A lift-off service door on a forklift's side needs two hooks at its foot, to hold it behind the fixed panel's sill. There are two doors, so 600 hooks a year.

The door is 2 mm sheet steel with a 6.1 mm hole for each hook, and lies flat against the outside of the panel, also 2 mm sheet. Below its opening the panel has an upright slot, 12.4 mm wide and open at the top. Its round lower end is centred 5.8 mm below the sill. The hook drops into it and bears the door. The door weighs about 4 kg. To take it off, one lifts it 18 mm; then it must come straight out. The hook should leave nothing proud on the door's outer face. The door is painted afterwards.

This is a small headed stud, turned from S235 bar so that it welds to the sheet. A 6 mm spigot, 2 mm long, fills the door's hole; it is plug welded there and ends flush with the outer face.

Behind the door comes a 12 mm neck that rests in the slot's round end with 0.4 mm of play. It is 2.3 mm long for the 2 mm panel. The 0.3 mm left over must also take the paint, so thick coats here have to be avoided.

The head is 22 mm across and 3 mm thick, and grips about 5 mm of panel on each side of the slot. Its size is limited by the lift: seated, its lower edge is 17 mm below the sill, so 18 mm of lift frees it with 1 mm to spare. A 25 mm head would still be caught at that lift.

The part in build123d (millimetres):

```python
"""Door button. Hooks the door's foot behind the panel's sill."""

from build123d import *

PANEL_T = 2
DOOR_BUTTON_D = 12


def shape(*points):
    """A flat outline through corners (u, v) or (u, v, radius)."""
    with BuildSketch() as outline:
        turn = sum(a[0] * b[1] - a[1] * b[0] for a, b in zip(points, points[1:] + points[:1]))
        Polygon(*[p[:2] for p in (points if turn > 0 else points[::-1])], align=None)
        for u, v, radius in (p for p in points if len(p) > 2):
            fillet(outline.vertices().sort_by_distance((u, v, 0))[0], radius)
    return outline.sketch


def turned(*points):
    """The section of a round piece, from corners (diameter, z)."""
    return Plane.XZ * shape(*[(d / 2, z) for d, z in points])


with BuildPart() as part:
    neck = -PANEL_T - 0.3
    revolve(turned((0, PANEL_T), (6, PANEL_T), (6, 0), (DOOR_BUTTON_D, 0), (DOOR_BUTTON_D, neck), (22, neck), (22, neck - 3), (0, neck - 3)))

result = part.part
```
